In a small floor toy a vertical shaft drives a level wheel axle through a right angle. Design the gear on the axle. The datum is the point where the two axes cross.
- Pinion on the shaft: 10 teeth, module 0.5, 20°, profile shift 0.3, tip diameter 6.2 mm. It reaches from 3.5 to 7.1 mm above the axle.
- The axle and its bearings may drop 0.6 mm from the pinion when the toy is lifted.
- Reduction 1.8 to 1; the axle turns at 215 rpm.
- Axle: 2 mm steel, knurled.
- One bearing's inner face is 7.05 mm from the datum. The gear should also stop the axle from sliding that way.
- A cover lies 5.5 mm below the axle. It has a pit for the gear, with its floor 6.7 mm below the axle; the pit reaches 5 mm from the datum along the axle and 4.2 mm across it.
- Pinion torque: 9 mN·m with slipping wheels, 48 mN·m for seconds if a child holds them.

A bevel pair would need both gears at exact distances, and here the axle drops 0.6 mm. A crown gear lets a plain spur pinion slide along its teeth, so that movement does no harm.

Eighteen teeth give 1.8 to 1. They run from 4.25 to 6.1 mm radius, which the pinion covers even when the axle has dropped. Each tooth widens outward, because at every radius it has the form of the rack that would run with the pinion there.

A 1.3 mm disc backs the teeth. Its hub ends 6.85 mm from the datum, 0.2 mm short of the bearing, and so locates the axle. The bore of 1.95 mm is 3.6 mm long and, between its two lead-ins, grips the knurl for 3 mm.

Moulded acetal runs well with little grease. In use a tooth carries 9 / 2.5 = 3.6 N; the stalled case, about 19 N, has to be tested.

The part in CadQuery (millimetres):

```python
"""Crown gear. Pressed on the axle"""

import math
import cadquery as cq

PRESSED = 1.95
BEARING_X = 7.6
MODULE = 0.5
PRESSURE = 20
SHIFT = 0.3
THINNING = 0.05
PINION_TEETH = 10
CROWN_TEETH = 18
CROWN_RADII = (4.25, 4.6, 5.25, 6.1)
CROWN_DISC = 1.3
CROWN_X, CROWN_R = MODULE * (PINION_TEETH / 2 + SHIFT), CROWN_RADII[-1] + 0.07


def turned(profile):
    """A solid of revolution about z, from (radius, height) corners."""
    return cq.Workplane("XZ").polyline(profile).close().revolve(360, (0, 0), (0, 1))


def half_tooth(teeth, shift, radius):
    """Half the angle that an involute tooth takes at this radius, in degrees."""
    def involute(angle):
        return math.tan(angle) - angle
    pitch, pressure = MODULE * teeth / 2, math.radians(PRESSURE)
    base, thick = pitch * math.cos(pressure), MODULE * (math.pi / 2 + 2 * shift * math.tan(pressure)) - THINNING
    return math.degrees(thick / (2 * pitch) + involute(pressure) - involute(math.acos(min(base / radius, 1))))


def bore(diameter, length, start=0):
    """A bore with a lead-in at both ends."""
    r, end = diameter / 2, start + length
    return turned([(0, start), (r + 0.2, start), (r, start + 0.3), (r, end - 0.3), (r + 0.2, end), (0, end)])


def crown_tooth():
    """A tooth on +x; z = 0 is the pinion's axis. At each radius it is the rack that would run with the pinion there."""
    root, tip, wires = -(CROWN_X + MODULE * 1.2), -(CROWN_X - MODULE * 0.8), []
    for radius in CROWN_RADII:
        rolling = radius * PINION_TEETH / CROWN_TEETH
        slope = math.tan(math.acos(min(MODULE * PINION_TEETH / 2 * math.cos(math.radians(PRESSURE)) / rolling, 0.99)))
        half = math.pi * rolling / PINION_TEETH - math.radians(half_tooth(PINION_TEETH, SHIFT, rolling)) * rolling - THINNING - 0.02
        top = min(tip, -rolling + (half - 0.12) / slope)
        foot = min(half + (-rolling - root) * slope, math.pi * radius / CROWN_TEETH - 0.1)
        crest = half - (top + rolling) * slope
        wires.append(cq.Wire.makePolygon(
            [cq.Vector(radius, y, z) for y, z in [(-foot, root - 0.05), (foot, root - 0.05), (crest, top), (-crest, top)]],
            close=True,
        ))
    return cq.Solid.makeLoft(wires, True), root


tooth, root = crown_tooth()
end = 0.75 - BEARING_X
teeth = cq.Workplane("XY").newObject([
    tooth.rotate(cq.Vector(0, 0, 0), cq.Vector(0, 0, 1), 360 * (k + 0.5) / CROWN_TEETH) for k in range(CROWN_TEETH)
])

result = (
    turned([(0, end), (2.1, end), (2.2, root - CROWN_DISC), (CROWN_R, root - CROWN_DISC), (CROWN_R, root), (0, root)])
    .union(teeth)
    .cut(bore(PRESSED, root - end, end))
)
```
